Design the front right arm of a folding toy quadcopter; 100,000 a year. Datum: pivot axis and the arm's lower bearing face, x toward the motor, z up; millimetres.

- Pivot: a fixed post, 5.6 thick with 0.6° draft, between faces 7.3 apart. The arm folds 112.5° rearward. Body stops meet its sides 4.6 from the centreline.
- Detent: a spring strip inboard, face 5.1 from the axis, up to z = 3.6, with a pointed nose. It must hold both ends of travel.
- Motor: axis x = 76, base 14.6 across at z = 6.2, with a pilot 5.4 across and 0.8 deep under it, two M1.6 screws 11 apart across the arm, from below. Its 17.5 bell starts at z = 9.3.
- Three 1 mm leads run hidden from motor to body, round the pivot.
- Closing pieces: a cover strip under the beam, held from below by two 1.7 x 5 tapping screws at x = 31 and 58, and a 1 mm cap glued on the leg's sloping top.
- Ground: z = -33. Folded rotors lie just under z = 0, so only the foot at the motor may go lower. Blades sweep above z = 14.9.
- Loads: 0.8 N thrust, 15 N on the foot.

Assemblers must see that it takes blade type B.

Stiffness, hidden leads and a foot in one cheap piece lead to an ABS moulding. The beam is an upturned trough, 9.2 mm wide and 12.1 high at its ridge, with side walls of 1.2. Open below, it releases from the core and lets the leads be laid in.

The barrel is 7.2 mm high, which leaves 0.1 of end play. Its lower 3.4 mm is the detent's track. Above that it is cut back to a spool of about 3.9 mm radius, on which the leads wind. The two notches lie 2° beyond the stops, so the spring presses the arm home.

A cup round the motor has two raised seats for its base. The leg below tapers from 9.6 to 5.8 mm in width and is cored 28 mm deep from above, to avoid a thick lump.

Two dots before the motor mark blade B. The 15 N blow is estimated to give 35 MPa at the root, still to be tested.

The model, in build123d:

```python
"""Front arm right."""

import math
from functools import cache
from build123d import *

WALL = 1.2
SLOPE, CORE_SLOPE = math.tan(math.radians(1)), math.tan(math.radians(0.6))  # draft of walls and of bores
SHUT_OFF = math.tan(math.radians(4))  # lean of the edges along which the halves of a mould meet
INSIDE_R = 0.6  # where two walls meet
GAP = 0.1
ARC = -1  # marks the middle point of an arc in an outline; a positive third number rounds that corner
PILOT_D = 1.35
PILOT_DEPTH = 5
COUNTERBORE_D = 3.5
BOSS_D, CUP_D = 3.8, 5.6
FRONT_PIVOT, FRONT_ANGLE, FRONT_LENGTH, FRONT_FOLD = (24.3, -39.3, 33), -29.5, 76, 112.5
BEAM, CHANNEL = 4.6, 3.4  # half widths
BEAM_SIDE_Z, BEAM_RIDGE_Z, BEAM_DRAFT = 11.2, 12.1, 0.7
FRONT_ROOT_H, FRONT_HIP = 10.6, (14.5, 18)
BARREL_H = 7.2
POST_D = 5.6
POST_PLAY = 0.15
LEAD_IN = 0.3
TRACK_H, SPOOL_R = 3.4, 3.9  # the detent runs on the barrel's lower part, and the motor leads wind on the spool above it
FRONT_EXIT, FRONT_WEB = (5.2, 1.7), (6.5, 10, 24)  # x, y where the leads leave the channel; start, knee and end of the web beside them
MARK_D, MARK_H, MARK_PITCH, MARKS = 1.2, 0.25, 2, {"A": 1, "B": 2}  # dots that tell which blade goes on which arm
ARM_MARK_AT = (15, 2.3, -0.5)
POD_R, POD_H, SCOOP_R = 9.4, 9, 12
MOTOR_SEAT_Z, MOTOR_SCREW_Z = 6.2, 4.8
LEG_ANGLE, LEG_KNEE, LEG_BROW = -26, (13.6, 4.8), (8.5, 9)
LEG_TOP, LEG_FOOT = (6.2, 13.7, 4.8, 1.2), (8.4, 12.7, 2.9, 0.8)  # inner and outer radius, half width, chamfer
LEG_CORE_DEPTH, LEG_CAP_T = 28, 1
COVER_CUP_H = 2.7
COVER_SCREWS = (31, 58)
CHANNEL_END = 6.4
NOTCH_DEPTH = 0.45
NOSE_W = 0.3
NOSE_FLANK = math.tan(math.radians(36))
NOTCH_LEAD = 2  # degrees by which each notch lies beyond its stop, so that the nose holds the arm against it
BASE_PILOT = (5.4, 0.8)
MOTOR_HOLES = 11
ROTORS = {"front left": (38, "A", 0), "front right": (138, "B", 0), "rear left": (139, "B", -5), "rear right": (36, "A", 18)}  # hub's angle, hand, second blade's lag


def both(points):
    """Points of the left side, and their twins on the right."""
    return [*points, *[(-p[0], *p[1:]) for p in reversed(points) if p[0]]]


def box(x0, x1, y0, y1, radius=0):
    return [(x0, y0, radius), (x1, y0, radius), (x1, y1, radius), (x0, y1, radius)]


def octagon(x0, x1, half, chamfer, radius=0):
    corners = [(x0 + chamfer, -half), (x1 - chamfer, -half), (x1, chamfer - half), (x1, half - chamfer),
               (x1 - chamfer, half), (x0 + chamfer, half), (x0, half - chamfer), (x0, chamfer - half)]
    return [(*corner, radius) for corner in corners]


def turned(points, angle, at=(0, 0)):
    c, s = math.cos(math.radians(angle)), math.sin(math.radians(angle))
    return [(at[0] + c * p[0] - s * p[1], at[1] + s * p[0] + c * p[1], *p[2:]) for p in points]


def round_end(radius, start, end):
    """Three arcs about the origin, counter-clockwise between two angles."""
    return [turned([(radius, 0, ARC * (k % 2))], start + (end - start) * k / 6)[0] for k in range(7)]


def corners_of(points):
    """Each corner with the directions to its two neighbours, and its mark."""
    for before, here, after in zip(points[-1:] + points[:-1], points, points[1:] + points[:1]):
        corner = Vector(here[:2])
        yield corner, (Vector(before[:2]) - corner).normalized(), (Vector(after[:2]) - corner).normalized(), (*here, 0)[2]


def inset(points, by):
    """A counter-clockwise outline with every side moved inward."""
    moved = []
    for corner, back, ahead, mark in corners_of(points):
        first, second = Vector(back.Y, -back.X), Vector(-ahead.Y, ahead.X)
        spot = corner + (first + second) * (by / (1 + first.dot(second)))
        moved.append((spot.X, spot.Y, max(mark - by, 0.15) if mark > 0 else mark))
    return moved


def outline(points, plane=Plane.XY):
    nodes = []
    for corner, back, ahead, mark in corners_of(points):
        if mark > 0:
            half = math.radians(back.get_angle(ahead)) / 2
            run, sag = mark / math.tan(half), mark / math.sin(half) - mark
            nodes += [(corner + back * run, False), (corner + (back + ahead).normalized() * sag, True), (corner + ahead * run, False)]
        else:
            nodes.append((corner, mark == ARC))
    with BuildSketch(plane) as sketch:
        with BuildLine():
            for (start, on_arc), (middle, is_arc), (end, _) in zip(nodes, nodes[1:] + nodes[:1], nodes[2:] + nodes[:2]):
                if is_arc:
                    ThreePointArc(start, middle, end)
                elif not on_arc:
                    Line(start, middle)
        make_face()
    return sketch.sketch


def lofted(*levels, plane=Plane.XY, smooth=False):
    """A solid through outlines, each given with its height."""
    with BuildPart() as solid:
        loft([outline(points, plane.offset(height)) for height, points in levels], ruled=not smooth)
    return solid.part


def prism(points, start, end, plane=Plane.XY):
    with BuildPart() as solid:
        extrude(outline(points, plane.offset(start)), end - start, dir=plane.z_dir)
    return solid.part


def drafted(points, tip, root, plane=Plane.XY, slope=SLOPE):
    """A rib or pocket of this outline at its tip, which widens toward its root."""
    return lofted((tip, points), (root, inset(points, -slope * abs(root - tip))), plane=plane)


def posts(places, d, tip, root, plane=Plane.XY, slope=SLOPE):
    """Round posts or core pins of diameter d at the tip, which widen toward the root."""
    grown = d / 2 + slope * abs(root - tip)
    with BuildPart() as solid:
        with BuildSketch(Plane.XZ, mode=Mode.PRIVATE) as section:
            Polygon((0, tip), (d / 2, tip), (grown, root), (0, root), align=None)
        post = revolve(section.sketch, Axis.Z, mode=Mode.PRIVATE)
        with Locations(*[plane.location * Pos(*place[:2]) for place in places]):
            add(post)
    return solid.part


def holes(places, d, start, end, plane=Plane.XY):
    return posts(places, d, start, end, plane, 0)


def pilots(places, mouth, bottom, plane=Plane.XY):
    """Cored holes for thread-forming screws."""
    return posts(places, PILOT_D - 0.05, bottom, mouth, plane, CORE_SLOPE)


def sideways(profile, reach=30):
    """An arm's side view (x, z) drawn through its whole width."""
    return prism(profile, -reach, reach, Plane.XZ)


def turned_part(profile):
    """A round part from its (radius, z) outline."""
    with BuildPart() as solid:
        revolve(outline(profile, Plane.XZ), Axis.Z)
    return solid.part


def eased(room, chosen, radius=INSIDE_R):
    """A hollow with those edges rounded whose middles are chosen."""
    with BuildPart() as rounded:
        add(room)
        fillet([edge for edge in rounded.edges() if chosen(edge @ 0.5)], radius)
    return rounded.part


def mirrored(part, about):
    with BuildPart() as twin:
        mirror(part, about=about)
    return twin.part


CENTRE = [(0, 0)]


def post_r(height):
    return POST_D / 2 - CORE_SLOPE * height


def pod_body(x, y):
    return posts([(x, y)], 2 * POD_R - 0.2, POD_H, 0)


def channel_end(length, z):
    """The channel opens into the pod through a flat that leans, for the halves of the mould meet on it."""
    return length - CHANNEL_END - SHUT_OFF * (z + 1), z


def pod_room(x, y):
    """The cup under the motor, with the scoop round its bell; the flat and two seats for the motor's base stay."""
    with BuildPart() as room:
        with Locations((x, y)):
            add(turned_part([(0, WALL), (POD_R - WALL - 0.15, WALL, INSIDE_R), (POD_R - WALL, POD_H), (POD_R - 0.3, POD_H), (SCOOP_R, BEAM_RIDGE_Z + 0.2), (0, BEAM_RIDGE_Z + 0.2)]))
        for angle in (90, -90):
            seat = [(BASE_PILOT[0] / 2 + GAP, -CUP_D / 2, 2), (12, -CUP_D / 2), (12, CUP_D / 2), (BASE_PILOT[0] / 2 + GAP, CUP_D / 2, 2)]
            add(drafted(turned(seat, angle, (x, y)), MOTOR_SEAT_Z, 0), mode=Mode.SUBTRACT)
        add(sideways([(x - SCOOP_R, 0), channel_end(x, 0), channel_end(x, POD_H), (x - SCOOP_R, POD_H)]), mode=Mode.SUBTRACT)
    return room.part


def motor_screws(x, y):
    return [(x, y + way * MOTOR_HOLES / 2) for way in (1, -1)]


def arm_screw_holes(x, y):
    with BuildPart() as pins:
        add(posts(motor_screws(x, y), COUNTERBORE_D, MOTOR_SCREW_Z, -1))
        add(holes(motor_screws(x, y), 1.8, MOTOR_SCREW_Z, MOTOR_SEAT_Z))
        add(pilots([(at, y) for at in COVER_SCREWS], COVER_CUP_H, COVER_CUP_H + PILOT_DEPTH))
    return pins.part


def spool(low):
    return posts(CENTRE, 2 * SPOOL_R - 0.1, low + BARREL_H, low + TRACK_H - 0.5, slope=CORE_SLOPE)


def barrel_cuts(low, exit_x, exit_y, angles):
    """The bore with its two lead-ins, the rebate round the spool, and the detent's notches for open and folded."""
    high, track, lead_in = low + BARREL_H, low + TRACK_H, LEAD_IN * 2 / 3
    mouth, top = [post_r(height) + POST_PLAY / 2 for height in (0, BARREL_H)]
    floor, flare = BEAM - NOTCH_DEPTH, 1.5 * NOSE_FLANK + NOSE_W / 2
    notch = [(floor, NOSE_W / 2), (floor, -NOSE_W / 2), (floor + 1.5, -flare), (floor + 1.5, flare)]
    with BuildPart() as cuts:
        add(drafted([(-7, -5), (-3.5, -5), (0, 0), (0, exit_y), (exit_x, exit_y), (exit_x, BEAM + 0.5), (-7, BEAM + 0.5)], track, high + 1))
        add(spool(low), mode=Mode.SUBTRACT)
        add(turned_part([(0, low), (mouth + lead_in, low), (mouth, low + lead_in), (top, high - GAP), (top + GAP, high), (top + GAP, high + 1), (0, high + 1)]))
        for angle in angles:
            add(lofted((low, turned(notch, angle)), (high + GAP, turned(inset(notch, -0.08), angle))))
    return cuts.part


def with_marks(arm, x, y, hand):
    """An arm with the dots of its blades' hand sunk into its top."""
    with BuildPart() as marked:
        add(arm)
        for k in range(MARKS[hand]):
            at = (x - ARM_MARK_AT[0] - k * MARK_PITCH, y)
            top = max(point.Z for point, _ in arm.find_intersection_points(Axis((*at, 0), (0, 0, 1))))
            add(holes([at], MARK_D, top - MARK_H, top + 1), mode=Mode.SUBTRACT)
    return marked.part


def channel_roof(length, root):
    """The side view of an arm's hollow, from the given points at its root to the pod."""
    end, low = length - CHANNEL_END, POD_H - 1.3
    return sideways([(-1, -1), channel_end(length, -1), channel_end(length, low), (end - 3.2, low), (end - 6.2, BEAM_SIDE_Z - 0.9), *root])


def lead_recess(x, near, far, low):
    """The recess by which the leads leave an arm's root. Its end lies at x on the underside and leans, for the halves of the mould meet on it."""
    spread = math.tan(math.radians(BEAM_DRAFT))
    return lofted(*[(z, box(x - 0.8, x + SHUT_OFF * (z - low), near - spread * z, far + spread * z)) for z in (0, BEAM_RIDGE_Z + 1)])


def front_recess():
    return lead_recess(*FRONT_EXIT, BEAM + 1, 0)


@cache
def front_channel():
    (exit_x, exit_y), start, root = FRONT_EXIT, FRONT_WEB[0], FRONT_ROOT_H - WALL
    plan = [(start, -CHANNEL), (FRONT_LENGTH, -CHANNEL), (FRONT_LENGTH, CHANNEL), (exit_x - 0.3, CHANNEL), (exit_x - 0.3, exit_y + GAP), (start, exit_y + GAP)]
    with BuildPart() as channel:
        add(lofted((-0.5, plan), (BEAM_SIDE_Z, inset(plan, 0.14))))
        add(channel_roof(FRONT_LENGTH, [(FRONT_HIP[1], BEAM_SIDE_Z - 0.9), (FRONT_HIP[0], root), (-1, root)]), mode=Mode.INTERSECT)
    return channel.part


def front_web():
    """It takes over from the wall that ends where the leads leave."""
    (start, knee, end), top = FRONT_WEB, FRONT_ROOT_H - WALL / 2
    side = FRONT_EXIT[1] - GAP
    with BuildPart() as web:
        add(drafted(box(start - 1, end, side - WALL, side), 0, top + 1))
        add(sideways([(start - 0.5, 0), (knee, 0), (end - 1, top + 0.5), (FRONT_HIP[1], top + 0.5), (FRONT_HIP[0], top), (start - 0.5, top)]), mode=Mode.INTERSECT)
    return web.part


def leg_place():
    return Location((FRONT_LENGTH, 0, 0), (0, 0, LEG_ANGLE))


def leg_brow(drop=0):
    """The sloping top of the leg, which is its cap: x runs down the slope."""
    slope = Vector(LEG_KNEE[0] - LEG_BROW[0], 0, LEG_KNEE[1] - LEG_BROW[1])
    return Plane(origin=(LEG_BROW[0], 0, LEG_BROW[1]), x_dir=slope, z_dir=slope.cross(Vector(0, 1, 0))).offset(-drop)


def leg_section(depth):
    share = depth / FRONT_PIVOT[2]
    return octagon(*[top + (foot - top) * share for top, foot in zip(LEG_TOP, LEG_FOOT)])


def leg_body():
    top = leg_section(0)
    return lofted((-FRONT_PIVOT[2], inset(leg_section(FRONT_PIVOT[2]), 0.3)), (0.4 - FRONT_PIVOT[2], leg_section(FRONT_PIVOT[2])), (0, top), (POD_H - 0.3, inset(top, 0.15)))


def leg_core(wall=WALL):
    top = inset(leg_section(0), wall)
    return lofted((-LEG_CORE_DEPTH, inset(leg_section(LEG_CORE_DEPTH), wall - 0.1)), (0, top), (POD_H + 1, inset(top, -0.15)))


@cache
def front_arm():
    length, (exit_x, exit_y) = FRONT_LENGTH, FRONT_EXIT
    barrel = round_end(BEAM, math.degrees(math.asin(exit_y / BEAM)), 270)
    plan = [(length - 4, -BEAM), (length - 4, BEAM), (exit_x, BEAM), FRONT_EXIT, *barrel]
    with BuildPart() as beam:
        extrude(outline(plan), BEAM_RIDGE_Z + 0.1, dir=(0, 0, 1), taper=BEAM_DRAFT)
        add(sideways([(-6, 0), (length, 0), (length, 14), (FRONT_HIP[1] + 3, 14), (FRONT_HIP[0], FRONT_ROOT_H), (5.5, FRONT_ROOT_H),
                      (4.8, BARREL_H), (-6, BARREL_H)]), mode=Mode.INTERSECT)
        add(prism(both([(BEAM + 0.4, -1), (BEAM + 0.4, BEAM_SIDE_Z - 0.15), (0, BEAM_RIDGE_Z)]), -6, length, Plane.YZ), mode=Mode.INTERSECT)
        add(front_recess(), mode=Mode.SUBTRACT)
    with BuildPart() as arm:
        add(beam.part)
        add(pod_body(length, 0))
        with Locations(leg_place()):
            add(leg_body())
            seat = [leg_brow(LEG_CAP_T).from_local_coords((run, 0)) for run in (0, 9)]
            add(sideways([*[(p.X, p.Z) for p in seat], (seat[1].X, 12), (seat[0].X, 12)], LEG_TOP[2] + 0.1), mode=Mode.SUBTRACT)
            add(leg_core(), mode=Mode.SUBTRACT)
        add(pod_room(length, 0), mode=Mode.SUBTRACT)
        add(eased(front_channel(), lambda middle: middle.Z > POD_H and abs(middle.Y) > CHANNEL - 0.3 and FRONT_WEB[0] + 1 < middle.X < length - SCOOP_R), mode=Mode.SUBTRACT)
        add(front_web())
        add(posts([(x, 0) for x in COVER_SCREWS], BOSS_D - 0.3, COVER_CUP_H, BEAM_SIDE_Z))
        add(arm_screw_holes(length, 0), mode=Mode.SUBTRACT)
        notches = [180 - FRONT_ANGLE - fold for fold in (-NOTCH_LEAD, FRONT_FOLD + NOTCH_LEAD)]
        add(barrel_cuts(0, BEAM, exit_y + 0.3, notches), mode=Mode.SUBTRACT)
    return arm.part


@cache
def make_front_arm_right():
    return with_marks(mirrored(front_arm(), Plane.XZ), FRONT_LENGTH, -ARM_MARK_AT[1], ROTORS["front right"][1])


result = make_front_arm_right()
```
